- Carries a robot's neck drive on top of its torso frame. Datum: neck axis; x sideways, y rearward.
- Below: the top edges of two 8 mm plates, with M4 threads at (±15, −55) and (±15, 29).
- Above: a drive 50 mm in diameter with four M3 threads on a 42 mm circle, at 45 degrees. Its back may lie up to 12 mm above the torso plates. Leads leave that back within a 30 mm circle.
- In front of the drive, a camera lead with its plug needs a bush of 17 mm outside diameter.
- A rubber sleeve is bonded on top; its foot is an oval of 121 × 125 mm centred at y −20.
- The covers' opening round the plate: x ±61.5, y −83.5 to 43.5, corners 40.5.
- The drive turns the head with up to 11 Nm.
- 50 a year.

The drive's 11 Nm is only about 130 N on each M3 screw at 21 mm radius, so plain 6061 of 8 mm, milled and anodised, is ample.

The outline is 122 × 126 mm with 40 mm corners. That gives the sleeve's foot a full seat and leaves 0.5 mm to the covers all round. Four 4.5 mm holes sit over the torso plates' threads, and four 3.4 mm holes take the drive's screws from below.

A 30 mm hole on the axis passes the drive's leads and leaves 4.3 mm of metal to the M3 holes. The 17 mm hole for the camera's bush lies 38 mm in front of the axis: 4.5 mm clear of the drive's case, with 14.5 mm of plate left to the middle hole.

CAD program (CadQuery, mm):

```python
"""Neck plate. Here the neck axis stands at x = 0, y = 33, and the torso plates' top edges lie at z = 460."""

import cadquery as cq

SHOULDER_Y = 20
NECK_Y = 33
NECK_Z = 522
NECK_PLAN = (61, -50, 76, 40)  # half width, front, back, corner radius
CLEAR = {2: 2.4, 2.5: 2.9, 3: 3.4, 4: 4.5, 5: 5.5, 6: 6.6, 8: 9, 10: 11}
SMALL = dict(length=54, case_pcd=42, case_m=3)
PLATE_T = 8
PLATE_GAP = 38
PLATE_TOP = 460
NECK_SCREW_XS = (-15, 15)
USB_PORT = (17, 38)

FRONT_Y, BACK_Y = SHOULDER_Y - PLATE_GAP - PLATE_T, SHOULDER_Y + PLATE_GAP + PLATE_T  # outer faces of the two plates
PLATE_YS = (FRONT_Y + PLATE_T / 2, BACK_Y - PLATE_T / 2)

top = NECK_Z - SMALL["length"]
half, front, back, radius = NECK_PLAN

plate = (
    cq.Workplane("XY", origin=(0, (front + back) / 2, PLATE_TOP))
    .rect(2 * half, back - front)
    .extrude(top - PLATE_TOP)
    .edges("|Z")
    .fillet(radius)
)
plate = (
    plate.faces(">Z")
    .workplane(origin=(0, 0, top))
    .pushPoints([(x, y) for x in NECK_SCREW_XS for y in PLATE_YS])
    .hole(CLEAR[4])
)
plate = (
    plate.faces(">Z")
    .workplane(origin=(0, NECK_Y, top))
    .polarArray(SMALL["case_pcd"] / 2, 45, 360, 4)
    .hole(CLEAR[SMALL["case_m"]])
    .pushPoints([(0, 0)])
    .hole(30)
    .pushPoints([(0, -USB_PORT[1])])
    .hole(USB_PORT[0])  # its bush passes a USB-C plug
)

result = plate
```
